The network electronics of a valve manifold need a hose-proof box (IP65) on the flat end of the stack, 20,000 a year. With x from the stack's port face and z from the mounting plate, in mm, the end block has M3 threads at x 31 and 87.5, z 5.5 and 39, peg holes of 2.7 at (60, 40) and (31, 14), and a gasketed opening from x 75 to 87.4 and z 12 to 20.5, through which an 11.6 wide tongue of the circuit board passes; its feet leave x 26.5 to 97.5 free. The board is 1.6 thick, spans x 29.8 to 88.7 with its underside at z 13.8, and slides in from the open side, which a lid closes 26 from the block: the lid covers x 27 to 91.5 and z 1 to 58 under an arched top, has a gasket 1.6 inside its edge that passes inside the four long screws, and takes three M3 screws of its own at (44, 53.5), (74.5, 53.5) and (59.25, 5.5).

A cup, open toward the lid, lets the board slide in and leaves the mould without undercuts. It is injection moulded in PBT with 30% glass, with 2.5 mm walls and 0.5 degrees of draft.

The four long screws run in columns that the inner wall bends round. They stay outside the lid's gasket, so their holes need no seals. The 2.5 mm rim carries the gasket's 1 mm bead.

The lid's three screws have columns of their own, with 4 mm holes for threaded inserts, 5 mm deep. A narrower hole continues to the 2.5 mm floor, so that the columns aren't solid.

Two pairs of rails hold the board by 1.0 to 1.2 mm at each edge. Their slot is 1.9 mm high at the floor, which leaves 0.15 mm above and below the board.

The floor has a window to match the block's opening and is flat round it for the gasket. Two tapered pegs, 2.5 mm at the root and 1.5 mm long, locate the box before the screws go in.

CAD program (CadQuery, mm):

```python
"""Serial housing."""

import math

import cadquery as cq

LENGTH = 110
DRAFT = 0.5
WALL = 2.5
M3_CLEAR = 3.4
INSERT_D = 4
INSERT_L = 5
BOARD_Z = 13.8
BOARD_T = 1.6
BOARD_TOP = BOARD_Z + BOARD_T
RAIL = 1.2
UNIT_X, UNIT_Z, UNIT_EAVES, UNIT_CROWN, UNIT_R = (27, 91.5), 1, 55.6, 58, 5.5
UNIT_L = 26
UNIT_SCREWS, COLUMN_R = [(x, z) for x in (31, 87.5) for z in (5.5, 39)], 4.9
LID_SCREWS = [(44, 53.5), (74.5, 53.5), (sum(UNIT_X) / 2, 5.5)]  # into the housing, so that no screw is over 34 from the next
UNIT_PEGS, PEG_D, PEG_L = [(60, 40), (31, 14)], 2.5, 1.5  # they locate the housing on the end block, clear of its air passages
UNIT_WINDOW = (75, 87.4, 12, 20.5)
DOWN = cq.Vector(0, -1, 0)


def side(y):
    """Sketches in (x, z); extrudes toward -y."""
    return cq.Workplane("XZ", origin=(0, y, 0))


def span(u0, u1, v0, v1, r):
    """A rounded rectangle given by its edges."""
    return (
        cq.Sketch()
        .push([((u0 + u1) / 2, (v0 + v1) / 2)])
        .rect(u1 - u0, v1 - v0)
        .reset()
        .vertices()
        .fillet(r)
        .reset()
    )


def drafted(sketch, length):
    """A sketch in (x, z), drawn from the open end toward -y and narrowing by the draft."""
    profile = sketch.wires().val()
    inset = length * math.tan(math.radians(DRAFT))
    end = profile.offset2D(-inset, "intersection")[0].translate(cq.Vector(0, 0, length))
    solid = cq.Solid.makeLoft([profile, end])
    return cq.Workplane(obj=solid.moved(cq.Location(side(UNIT_L).plane)))


SERIAL_X = (UNIT_X[0] + WALL + 0.3, UNIT_X[1] - WALL - 0.3)


def unit_outline(inset=0):
    outline = (
        cq.Sketch()
        .segment((UNIT_X[0], UNIT_EAVES), (UNIT_X[0], UNIT_Z))
        .segment((UNIT_X[0], UNIT_Z), (UNIT_X[1], UNIT_Z))
        .segment((UNIT_X[1], UNIT_Z), (UNIT_X[1], UNIT_EAVES))
        .arc((UNIT_X[1], UNIT_EAVES), (sum(UNIT_X) / 2, UNIT_CROWN), (UNIT_X[0], UNIT_EAVES))
        .assemble()
        .reset()
        .vertices()
        .fillet(UNIT_R)
        .reset()
    )
    if inset:
        return cq.Sketch().face(outline.wires().val().offset2D(-inset)[0])
    return outline


def unit_room(inset):
    """The outline drawn in, and led round the inner side of each screw's column."""
    room = unit_outline(inset)
    r = COLUMN_R - WALL + inset
    for x, z in UNIT_SCREWS:
        x0, x1 = sorted((x, min((0, LENGTH), key=lambda end: abs(end - x))))
        column = span(x0 - r, x1 + r, z - r if z > BOARD_Z else -2 * r, z + r, r - 0.1)
        room = room.face(column.wires().val(), mode="s")
    for x, z in LID_SCREWS:
        z0, z1 = (z, LENGTH) if z > BOARD_Z else (-r, z)
        column = span(x - r, x + r, z0 - r, z1 + r, r - 0.1)
        room = room.face(column.wires().val(), mode="s")
    return room.reset()


housing = drafted(unit_outline(), UNIT_L).faces("<Y").edges().fillet(1.5)
housing = housing.cut(drafted(unit_room(WALL), UNIT_L - WALL))

# board rails
rails = (
    cq.Workplane("ZX", origin=(0, WALL, 0))
    .pushPoints([(z, x) for x in SERIAL_X for z in (BOARD_Z - 0.9, BOARD_TOP + 0.9)])
    .rect(1.5, 2 * RAIL)
    .extrude(UNIT_L - WALL, taper=DRAFT)
)
housing = housing.union(rails)

screws = side(UNIT_L).pushPoints(UNIT_SCREWS).circle(M3_CLEAR / 2 + 0.3).extrude(UNIT_L, taper=DRAFT)
housing = housing.cut(screws)

for x, z in LID_SCREWS:
    top = cq.Vector(x, UNIT_L, z)
    housing = housing.cut(
        cq.Workplane(obj=cq.Solid.makeCone(M3_CLEAR / 2 + 0.1, M3_CLEAR / 2 - 0.1, UNIT_L - WALL, top, DOWN))
    )
    housing = housing.cut(
        cq.Workplane(obj=cq.Solid.makeCone(INSERT_D / 2, INSERT_D / 2 - 0.05, INSERT_L, top, DOWN))
    )

for x, z in UNIT_PEGS:
    housing = housing.union(
        cq.Workplane(obj=cq.Solid.makeCone(PEG_D / 2, PEG_D / 2 - 0.1, PEG_L, cq.Vector(x, 0, z), DOWN))
    )

housing = housing.cut(side(WALL).placeSketch(span(*UNIT_WINDOW, 0.8)).extrude(WALL))

result = housing
```
